A mobile robot has an emergency castor that is screwed down to the floor when the battery is flat. This part guides the castor's ram, so that the jack screw carries thrust only.

Heights are measured down from the underside of the steel base plate. A fixed nut, 40 across, hangs on the ram's axis to 20. An M8 drag screw enters it from the left at 10. The round ram is 41 across and 130 long. Its lower end is at 243 when raised and 24 lower in use, and it turns as it moves. The castor's head, 62 across, is right under the ram. Behind, a welded steel channel has its face 25 from the axis, from 0 to 60.

The castor bears 2.7 kN with 24 mm of trail. Allow 0.8 kN sideways at the floor, which is 365 down. Quantity: 300 a year.

A standard 50 × 50 × 4 box tube does this with one saw cut and one hole. Its inside is 42 mm, so the 41 mm ram has 0.5 a side on four flats and needs no boring. That is the nominal size: a welded tube has a seam bead inside that can stand higher than 0.5, and its side and wall may each be some tenths off. Order it with the inner seam removed, and pass a 41.5 mm plug through each piece before it is welded on. Its rear face lies against the channel and can be welded there as well as to the plate. S235 suits both welds.

I cut it 238 mm long, 5 short of the raised castor's head. With the castor down, 101 mm of the ram is still inside.

The worst bending is at the channel's lower edge: 2.7 kN × 24 mm plus 0.8 kN × 305 mm makes 309 N·m. With its round corners the tube's section modulus is 9,830 mm³, so the stress is 31 MPa. A 10 mm hole in the left wall, 10 below the plate, lets the drag screw through to the nut.

The model, in CadQuery:

```python
"""Jack guide. z = 0 is the base plate's underside and z points up, so the guide hangs below zero; +x is the left.
BASE_Z and JACK_Z are heights above the floor."""

import cadquery as cq

HEAVY = 7.94
BASE_Z = 373
UNDER_BASE = BASE_Z - HEAVY
JACK_GUIDE = 50
JACK_GUIDE_WALL = 4
JACK_Z = 122
JACK_NUT_H = 30


def rounded(w, h, r, length):
    """A bar with round corners, extruded from z = 0."""
    return cq.Workplane("XY").rect(w, h).extrude(length).edges("|Z").fillet(r)


JACK_NUT_Z = UNDER_BASE - JACK_NUT_H + 10

length = JACK_Z + 5 - UNDER_BASE
inside = JACK_GUIDE - 2 * JACK_GUIDE_WALL
bolt_hole = (
    cq.Workplane("YZ", origin=(0, 0, JACK_NUT_Z + 10 - UNDER_BASE))
    .circle(10 / 2)
    .extrude(JACK_GUIDE)
)

result = (
    rounded(JACK_GUIDE, JACK_GUIDE, JACK_GUIDE_WALL + 2, length)
    .cut(rounded(inside, inside, 2, length))
    .cut(bolt_hole)
)
```
